This link joins the bending axis of a robot's wrist to its last drive. Keep it light; it hangs at the end of the arm. Datum: the point where both axes cross, bending axis along y, tool axis along x.

- Bending drive: output disc Ø66, face at y = −52, eight M5 threads on a 50 circle. Leads come through its middle in a guard tube with a Ø25.9 × 2 flange, bore Ø16.5.
- Tool drive: a motor cartridge, Ø64, enters from the front and seats at x = 52, held by eight M4 × 30 screws on an 82 circle that reach 8 mm past that face. Its brake and encoder reach back to x = −24, and a fitter must get at their plugs and leads.
- Forearm: its cheek has a flat inner face at y = −51, past which the link swings ±120°. Round the bending axis the cheek has a Ø90 bore, open for the link's hub; the bending drive's case begins in it at y = −55.
- Zero marks: the cheek and the tool flange each have a 5 mm slot, toward +z at zero. A gauge key must slide from each into a slot in this link.

Peak torques are 96 N m in bending and 73 N m about the tool axis. Dust, splashes, spatter. 400 a year.

Two crossing bores in a compact shell suit a cored sand casting. I use A356 in T6 to save weight, and mill it from three sides.

A 62 mm pocket runs in from the +y side, down to y = −35. It gives access to encoder and leads and lets the M5 screws be driven from inside. The web they clamp is 17 mm thick, with heads sunk 7 mm. At 96 N m each screw sees only 96 / 0.025 / 8 = 480 N sideways. A shallow step in the hub traps the guard tube's flange.

The cartridge's bore is 64 mm, 46 mm deep. Its screws need metal on an 82 circle, so the front grows into a collar of 114 mm. That would strike the cheek, and I cut it flat at y = −48, which leaves 3 mm.

The back is rounded so that it swings in little space. The walls round the pocket are about 11 mm, and the pocket's mouth has a milled face with four M3 threads for a lid.

The model, in FreeCAD:

```python
"""Wrist body."""

import math
import FreeCAD as App
import Part
from FreeCAD import Vector


PITCH = {3: 0.5, 4: 0.7}
TAP_DRILL = {3: 2.5, 4: 3.3}
DRILL_POINT = 140
LEAD_IN = 0.5
PILOT_PLAY = 0.04  # added to the hub's bore, which centres the output disc

STOCK = 3  # machining stock on castings
DRAFT = 1.5
MARK_WIDTH, MARK_RUN_OUT = 5, 3  # the zero marks of all six axes
BODY_HALF, BODY_FRONT, COLLAR_D, COLLAR_X, COLLAR_FLAT = 42, 52, 114, 37, -48
WRIST_HUB_Y = -54
LID_D = 82

# Faces of the body, each with its local z pointing outward
WRIST_BORE = App.Placement(Vector(BODY_FRONT, 0, 0), App.Rotation(Vector(0, 1, 0), Vector(0, 0, 1), Vector(1, 0, 0), "ZXY"))
WRIST_POCKET = App.Placement(Vector(0, BODY_HALF, 0), App.Rotation(Vector(1, 0, 0), -90))
WRIST_HUB_SEAT = App.Placement(Vector(0, WRIST_HUB_Y, 0), App.Rotation(Vector(1, 0, 0), 90))
# The J5 output face, seen from the screw heads inside the pocket
J5_UNIT = App.Placement(Vector(0, -52, 0), App.Rotation(Vector(1, 0, 0), -90))


def ring(circle, count, start=0):
    angles = [math.radians(start + 360 * k / count) for k in range(count)]
    return [(circle / 2 * math.cos(a), circle / 2 * math.sin(a)) for a in angles]


def turned(line, place, spots=((0, 0),)):
    """The cylinders and cones along this (diameter, z) line, at each spot of a face."""
    solids = []
    for start, end in zip(line, line[1:]):
        (d0, z0), (d1, z1) = sorted((start, end), key=lambda p: p[1])
        if z0 == z1:
            continue
        base = Vector(0, 0, z0)
        if d0 == d1:
            solid = Part.makeCylinder(d0 / 2, z1 - z0, base)
        else:
            solid = Part.makeCone(d0 / 2, d1 / 2, z1 - z0, base)
        for u, v in spots:
            spot = place * App.Placement(Vector(u, v, 0), App.Rotation())
            solids.append(solid.transformed(spot.toMatrix()))
    return solids


def tap(size, thread):
    """The (diameter, z) line of a tapped hole."""
    core = TAP_DRILL[size]
    drilled = thread + 2 * PITCH[size]
    point = core / 2 / math.tan(math.radians(DRILL_POINT / 2))
    return [(size, 0.5), (size, -thread), (core, -thread), (core, -drilled), (0, -drilled - point)]


def bore(*steps):
    """The (diameter, z) line of a stepped bore; each step is (diameter, depth)."""
    first = steps[0][0]
    line = [(first + 2 * LEAD_IN, 0)]
    z = -LEAD_IN
    for d, depth in steps:
        line += [(d, z), (d, -depth)]
        z = -depth
    return line


def body_section(y):
    """The body's outline at this y, drawn in by the draft."""
    by = abs(y) * math.tan(math.radians(DRAFT))
    front, back, half = COLLAR_X + 4 - by, -BODY_HALF - 1 + by, BODY_HALF + 1 - by
    r = BODY_HALF - by
    cx, cz, m = back + r, half - r, r * math.sqrt(0.5)
    a, b = Vector(front, y, -half), Vector(front, y, half)
    c, d = Vector(cx, y, half), Vector(back, y, cz)
    e, f = Vector(back, y, -cz), Vector(cx, y, -half)
    curves = [
        Part.LineSegment(a, b),
        Part.LineSegment(b, c),
        Part.Arc(c, Vector(cx - m, y, cz + m), d),
        Part.LineSegment(d, e),
        Part.Arc(e, Vector(cx - m, y, -cz - m), f),
        Part.LineSegment(f, a),
    ]
    return Part.Wire([curve.toShape() for curve in curves])


def pad_section(y):
    """The pad's outline at this y, drawn in by its draft of 3 degrees."""
    by = (-BODY_HALF - y) * math.tan(math.radians(3))
    x0, x1, half = 20 + by, COLLAR_X + 5 - by, 27 - by
    corners = [Vector(x0, y, -half), Vector(x1, y, -half), Vector(x1, y, half), Vector(x0, y, half)]
    return Part.makePolygon(corners + corners[:1])


def wrist_outside():
    # Collar, with a slightly conical back and a rounded edge
    r, inner, edge_x = COLLAR_D / 2, 20, COLLAR_X + 2
    height = 4 * (r - inner) / r
    back = Part.makeCone(inner, r, height, Vector(edge_x - height, 0, 0), Vector(1, 0, 0))
    collar = back.fuse(Part.makeCylinder(r, BODY_FRONT + STOCK - edge_x, Vector(edge_x, 0, 0), Vector(1, 0, 0)))
    collar = collar.makeFillet(2, [e for e in collar.Edges if abs(e.CenterOfMass.x - edge_x) < 0.01])

    # Pad between the hub and the collar, cut to one flat with the collar
    pad = Part.makeLoft([pad_section(-BODY_HALF), pad_section(COLLAR_FLAT - 1)], True, True)
    flat = Part.makeBox(80, 20, 140, Vector(0, COLLAR_FLAT - 20, -70))
    front = collar.fuse(pad).cut(flat)

    # Body, drafted both ways from y = 0
    body = Part.makeLoft([body_section(y) for y in (-BODY_HALF - 2, 0, BODY_HALF + STOCK)], True, True)

    # Hub
    d, top = 2 * BODY_HALF - 2, STOCK - WRIST_HUB_Y
    narrowed = d - 2 * (top - BODY_HALF) * math.tan(math.radians(DRAFT))
    hub = Part.makeCone(d / 2, narrowed / 2, top - BODY_HALF, Vector(0, -BODY_HALF, 0), Vector(0, -1, 0))

    return body.fuse(front).fuse(hub)


def zero_mark(corner, size, depth):
    """A radial slot in a joint's face, rounded at its corners."""
    box = Part.makeBox(*size, corner)
    return box.makeFillet(2, [e for e in box.Edges if abs(e.Length - depth) < 0.01])


# Machined faces
tools = turned([(COLLAR_D + 4, 0), (COLLAR_D + 4, 8)], WRIST_BORE)
tools += turned([(LID_D + 8, 0), (LID_D + 8, 20)], WRIST_POCKET)
tools += turned([(2 * BODY_HALF + 4, 0), (2 * BODY_HALF + 4, 8)], WRIST_HUB_SEAT)

# Bores
tools += turned(bore((62, 77)), WRIST_POCKET)
tools += turned(bore((64, 46)), WRIST_BORE)
tools += turned(bore((66 + PILOT_PLAY, 2), (26, 4), (19, 20)), WRIST_HUB_SEAT)

# Clearance holes, with their counterbores, for the J5 output's M5 screws
tools += turned([(5.5, -0.5), (5.5, 10), (10, 10), (10, 17.5)], J5_UNIT, ring(50, 8, 22.5))

# Threads for the J6 case and the lid
tools += turned(tap(4, 10), WRIST_BORE, ring(82, 8, 22.5))
tools += turned(tap(3, 8), WRIST_POCKET, ring(73, 4, 45))

# Zero marks in the hub and in the collar
hub_run = BODY_HALF + 2 + MARK_RUN_OUT - 37
collar_run = COLLAR_D / 2 + MARK_RUN_OUT - 51
tools += [
    zero_mark(Vector(-MARK_WIDTH / 2, WRIST_HUB_Y - 0.5, 37), (MARK_WIDTH, 10.5, hub_run), 10.5),
    zero_mark(Vector(BODY_FRONT - 3, -MARK_WIDTH / 2, 51), (3.5, MARK_WIDTH, collar_run), 3.5),
]

part = wrist_outside()
for tool in tools:
    part = part.cut(tool)

result = part
Part.show(result)
```
